A bevel pinion on a 50 mm stem enters a robot's wrist along the forearm's axis. Its two bearings lie deep inside an iron wrist casting, and need a carrier that can be loaded on the bench and slid in from the open end. Distances are from the wrist centre toward the forearm.

- Casting: bored 86 mm from 150 to 209, then 114 mm up to its end face at 215. Nearer the centre the bore is rough, 89 mm.
- Roll reducer: bolts to that end face, and has a recess 114 mm across and 7 mm deep. Casting and reducer must be centred on each other.
- Bearings: 50 × 72 × 12 mm, at 86 to 98 and 150 to 162, outer rings sliding.
- Lip seal: 50 × 75 × 10 mm, at 168 to 178.
- Tooth forces: up to 1.6 kN on the pinion, 35 mm from the centre, and 1.9 kN at 22 mm from a second pinion that runs inside it.
- The carrier must stay put when the reducer is taken off.
- 1,500 a year.

The sleeve sits in the machined part of the bore, from 150 to 209 mm, and reaches forward from there to 86 mm, so the first bearing stands close behind the gear. With the bearings centred at 92 and 156, and both tooth forces pulling the same way, that one carries (1.6 × 121 + 1.9 × 134) / 64 = 7.0 kN. The 7 mm wall round it bears this easily in C45.

Each bearing has a 72 mm seat. Between them the bore is 66 mm, a 3 mm shoulder for both. The seal's seat, 75 mm, runs out to the open end, so everything goes in from there or from the front.

The collar is 113.95 mm across and 12 mm thick. Half lies in the casting and half stands out into the reducer's recess, and so centres one on the other. Four M5 screws on a 100 mm circle hold it. Their heads are sunk 7 mm, clear of the reducer, over 5 mm of collar.

It is turned from tube and drilled.

The part in CadQuery (millimetres):

```python
"""Neck sleeve."""

import cadquery as cq

PLAY = 0.05
LEAD_IN = 0.5
J4_FACE = 215
BEND_SEAT = 86
NECK_BEARING_AT = 150
NECK_COLLAR = 114

CLEARANCE = 5.5  # M5
CAP_HEAD = 8.5
SUNK = 7

top = J4_FACE + 6
collar = J4_FACE - 6
r_sleeve = (86 - PLAY) / 2
r_collar = (NECK_COLLAR - PLAY) / 2

# corners (radius, z), with a lead-in on each edge that stands out
outside = [
    (r_sleeve - LEAD_IN, BEND_SEAT),
    (r_sleeve, BEND_SEAT + LEAD_IN),
    (r_sleeve, collar),
    (r_collar - LEAD_IN, collar),
    (r_collar, collar + LEAD_IN),
    (r_collar, top - LEAD_IN),
    (r_collar - LEAD_IN, top),
]
inside = [
    (72 / 2 + LEAD_IN, BEND_SEAT),
    (72 / 2, BEND_SEAT + LEAD_IN),
    (72 / 2, 98),
    (66 / 2 + LEAD_IN, 98),
    (66 / 2, 98 + LEAD_IN),
    (66 / 2, NECK_BEARING_AT - LEAD_IN),
    (66 / 2 + LEAD_IN, NECK_BEARING_AT),
    (72 / 2, NECK_BEARING_AT),
    (72 / 2, 168 - LEAD_IN),
    (72 / 2 + LEAD_IN, 168),
    (75 / 2, 168),
    (75 / 2, top - LEAD_IN),
    (75 / 2 + LEAD_IN, top),
]

sleeve = (
    cq.Workplane("XZ")
    .polyline(outside + inside[::-1])
    .close()
    .revolve(360, (0, 0, 0), (0, 1, 0))
)

# COLLAR SCREWS
result = (
    sleeve.copyWorkplane(cq.Workplane("XY", origin=(0, 0, top)))
    .polarArray(100 / 2, 45, 360, 4)
    .cboreHole(CLEARANCE, CAP_HEAD + 2, SUNK)
)
```
